This is the middle section of a servo motor's body. It holds the wound steel core and carries its heat away.

Distances run rearwards from the front face; x and y (up) from the axis.

- Core: 118.09 mm across, 56 mm long, from 3.5 mm; torque 24.5 N m, housing up to 105 °C.
- Front neighbour: spigot 118 × 3, 1.5 mm O-ring, four M6 screws entering 9 mm at (35, 57) and its quarter turns, 4 mm pin at (60.5, 22.5) entering 7.5 mm.
- Rear neighbour at 72 mm: spigot 116 × 3, same O-ring, four M5 entering 10 mm at (57, 34) and its quarter turns.
- On top, 64 mm above the axis: a connector with M3 screws at x = 5.8 and 34.2, 51.2 mm back; an M4 earth screw at x = 25, 39.5 mm back; three 2.2 mm leads rising at x = 20, about 62 mm back.
- 17 mm wide paths for mounting screws stay clear at (±51.3, ±51.3).
- Yearly need: 3,000.

The outside is the same along its whole length, so it is sawn from an extruded 6063-T6 section, 128 mm across flats. Flutes of 12 mm radius clear the mounting screws. The wall is 5 mm at the flats and about 4 mm at the flutes.

The core's seat and both registers are bored in one chucking, so the neighbours line up with the core. The 118 mm bore grips the core by 0.09 mm, but aluminium outgrows steel by 118 × 11.4e-6 = 0.0013 mm per K, and the grip is gone after 67 K. The bore therefore centres the core on two lands only, about 11 mm long. Between them a recess 0.12 mm deep takes epoxy, cured hotter than the housing ever runs.

Behind the core the bore steps down to 116 mm. That 1 mm shoulder stops the core, and an undercut before it lets the core seat squarely. A step at each mouth takes the O-ring. The leads rise through a 16 × 8.5 mm window with rounded corners.

The model, in CadQuery:

```python
"""Stator housing.

z = 0 is its front face and Z points forwards, so the brief's distances are negative here; Y is up, and X points right as seen from the front.
Names that end in _Z, and the elbow's station, are measured from the motor's flange face, 79 mm ahead of the front face.
"""

import math
import cadquery as cq

BODY = 128
EAR = 82  # width of a flat side
EAR_R = 2
FLUTE_R = 12
FRONT_L = 54
CARRIER_L = 25
HOUSING_L = 72
SHIELD_T = 6
CARRIER_Z = -FRONT_L
HOUSING_Z = CARRIER_Z - CARRIER_L
NOSE = 0.4  # radius in turned corners
SEAM = 0.3  # chamfer at the seams
REGISTER_D = 118
REAR_REGISTER_D = 116
GLAND_W = 2
GLAND_DEPTH = 1.15
SHIELD_SCREW_AT = (57, 34)
TIE_AT = (35, 57)
TIE_SEAT = 8
TIE_L = 80
SHIELD_SCREW_L = 16
CLOCK_PIN = (4, 40)  # ISO 8752, through one ear of the carrier, which is the front neighbour: the three front sections go together one way only
CLOCK_PIN_AT = (60.5, 22.5)
CLOCK_PIN_OUT = (CLOCK_PIN[1] - CARRIER_L) / 2
CLOCK_HOLE = (4.3, CLOCK_PIN_OUT + 1)  # in the sections on either side: diameter, depth
THREADS = {3: (0.5, 2.5), 5: (0.8, 4.2), 6: (1, 5)}  # pitch, drill
DRILL_POINT = 140
STACK = 56
CORE_Z = -82.5
CORE_END_Z = CORE_Z - STACK
BOND_BAND = (-15, -46)  # between these two stations, from the front face, the core is bonded with epoxy that is cured at 130 C, so the joint stays pressed at any working heat
BOND_DEPTH = 0.12
BOND_RAMP = 0.5
BORE_RELIEF = 2.5  # undercut before the shoulder that stops the core
WINDOW_SIZE = (16, 8.5)
WINDOW_R = 3.2
WINDOW_Z = -141.25
POWER_STATION = -129
POWER_SIDE = 20
ELBOW_SCREW_AT = (-1.2, 14.2)
EARTH_AT = (10.5, 5)  # in the power elbow


def tan(degrees):
    return math.tan(math.radians(degrees))


def pinwheel(point):
    x, y = point
    return [(x, y), (-y, x), (-x, -y), (y, -x)]


TIE_HOLES = pinwheel(TIE_AT)
SHIELD_HOLES = pinwheel(SHIELD_SCREW_AT)
# diameter, reach
TIE_TAP = (6, TIE_L + TIE_SEAT + HOUSING_Z)
SHIELD_TAP = (5, SHIELD_SCREW_L - SHIELD_T)
ELBOW_TAP = (3, 4.5)


def tap_depths(d, reach):
    """How deep a blind hole is threaded, and drilled at full diameter."""
    pitch, _ = THREADS[d]
    return reach + 2 * pitch, reach + 4 * pitch


def spun(*points):
    """The solid between a contour and the Z axis."""
    return (
        cq.Workplane("XZ")
        .polyline([(0, points[0][1]), *points, (0, points[-1][1])])
        .close()
        .revolve(360, (0, 0, 0), (0, 1, 0))
        .val()
    )


def blind_thread(d, reach):
    """A tapped hole that goes down from z = 0."""
    threaded, drilled = tap_depths(d, reach)
    core = THREADS[d][1] / 2
    return spun((d / 2, 1), (d / 2, -threaded), (core, -threaded), (core, -drilled), (0.01, -drilled - core / tan(DRILL_POINT / 2)))


def blind_hole(d, depth):
    """A drilled hole that goes down from z = 0."""
    return spun((d / 2, 1), (d / 2, -depth), (0.01, -depth - d / 2 / tan(DRILL_POINT / 2)))


def register(diameter, face, way):
    """The mouth of a section at z = face: O-ring step and lead-in of the bore, which runs along way."""
    r = diameter / 2
    step = face + way * GLAND_DEPTH
    runout = SEAM + 0.5
    return (
        cq.Workplane("XZ")
        .moveTo(0, face - way)
        .lineTo(r + GLAND_W, face - way)
        .lineTo(r + GLAND_W, step - way * NOSE)
        .tangentArcPoint((r + GLAND_W - NOSE, step), relative=False)
        .lineTo(r + SEAM, step)
        .lineTo(r + SEAM - runout, step + way * runout)
        .lineTo(0, step + way * runout)
        .close()
        .revolve(360, (0, 0, 0), (0, 1, 0))
    )


CORE_STOP = CORE_END_Z - HOUSING_Z  # the shoulder that the core is pushed against


def housing_wall(x):
    """Thickness of the stator housing's top at x."""
    return BODY / 2 - math.sqrt((REAR_REGISTER_D / 2) ** 2 - x ** 2)


housing = (
    cq.Workplane("XY")
    .rect(BODY, EAR)
    .extrude(-HOUSING_L)
    .union(cq.Workplane("XY").rect(EAR, BODY).extrude(-HOUSING_L))
    .edges("|Z and (<X or >X or <Y or >Y)")
    .fillet(EAR_R)
    .edges("|Z")
    .edges(cq.selectors.BoxSelector((-EAR / 2 - 1, -EAR / 2 - 1, -HOUSING_L), (EAR / 2 + 1, EAR / 2 + 1, 0)))
    .fillet(FLUTE_R)
)

core_r = REGISTER_D / 2
bore = (
    cq.Workplane("XZ")
    .moveTo(0, 1)
    .lineTo(core_r, 1)
    .lineTo(core_r, BOND_BAND[0])
    .lineTo(core_r + BOND_DEPTH, BOND_BAND[0] - BOND_RAMP)
    .lineTo(core_r + BOND_DEPTH, BOND_BAND[1] + BOND_RAMP)
    .lineTo(core_r, BOND_BAND[1])
    .lineTo(core_r, CORE_STOP + BORE_RELIEF)
    .lineTo(core_r + NOSE, CORE_STOP + 1.2)
    .lineTo(core_r + NOSE, CORE_STOP + NOSE)
    .tangentArcPoint((core_r, CORE_STOP), relative=False)
    .lineTo(REAR_REGISTER_D / 2, CORE_STOP)
    .lineTo(REAR_REGISTER_D / 2, -HOUSING_L - 1)
    .lineTo(0, -HOUSING_L - 1)
    .close()
    .revolve(360, (0, 0, 0), (0, 1, 0))
)
housing = (
    housing.cut(bore)
    .cut(register(REGISTER_D, 0, -1))
    .cut(register(REAR_REGISTER_D, -HOUSING_L, 1))
)

# front and rear faces
front = cq.Workplane("XY")
rear = cq.Workplane("XY", origin=(0, 0, -HOUSING_L))
tie_thread = blind_thread(*TIE_TAP)
clock_hole = blind_hole(*CLOCK_HOLE)
shield_thread = blind_thread(*SHIELD_TAP).rotate(cq.Vector(0, 0, 0), cq.Vector(0, 1, 0), 180)
housing = (
    housing.copyWorkplane(front)
    .pushPoints(TIE_HOLES)
    .cutEach(lambda loc: tie_thread.moved(loc), True)
    .copyWorkplane(front)
    .pushPoints([CLOCK_PIN_AT])
    .cutEach(lambda loc: clock_hole.moved(loc), True)
    .copyWorkplane(rear)
    .pushPoints(SHIELD_HOLES)
    .cutEach(lambda loc: shield_thread.moved(loc), True)
)

# window under the power elbow
window = (
    cq.Workplane("ZX", origin=(POWER_SIDE, BODY / 2, WINDOW_Z - HOUSING_Z))
    .rect(WINDOW_SIZE[1], WINDOW_SIZE[0])
    .extrude(-housing_wall(POWER_SIDE + WINDOW_SIZE[0] / 2) - 1)
    .edges("|Y")
    .fillet(WINDOW_R)
)
housing = housing.cut(window)

# the elbow's outer screw hole is blind, the inner one goes through
elbow_seat = cq.Workplane("ZX", origin=(POWER_SIDE, BODY / 2, POWER_STATION - HOUSING_Z))
elbow_thread = blind_thread(*ELBOW_TAP)
screw_x, screw_y = ELBOW_SCREW_AT
housing = (
    housing.copyWorkplane(elbow_seat)
    .pushPoints([(screw_x, screw_y)])
    .cutEach(lambda loc: elbow_thread.moved(loc), True)
    .copyWorkplane(elbow_seat)
    .pushPoints([(screw_x, -screw_y)])
    .hole(3, housing_wall(POWER_SIDE - screw_y + 3))
    .copyWorkplane(elbow_seat)
    .pushPoints([EARTH_AT])
    .hole(4, housing_wall(POWER_SIDE + EARTH_AT[1] + 4))
)

result = housing
```
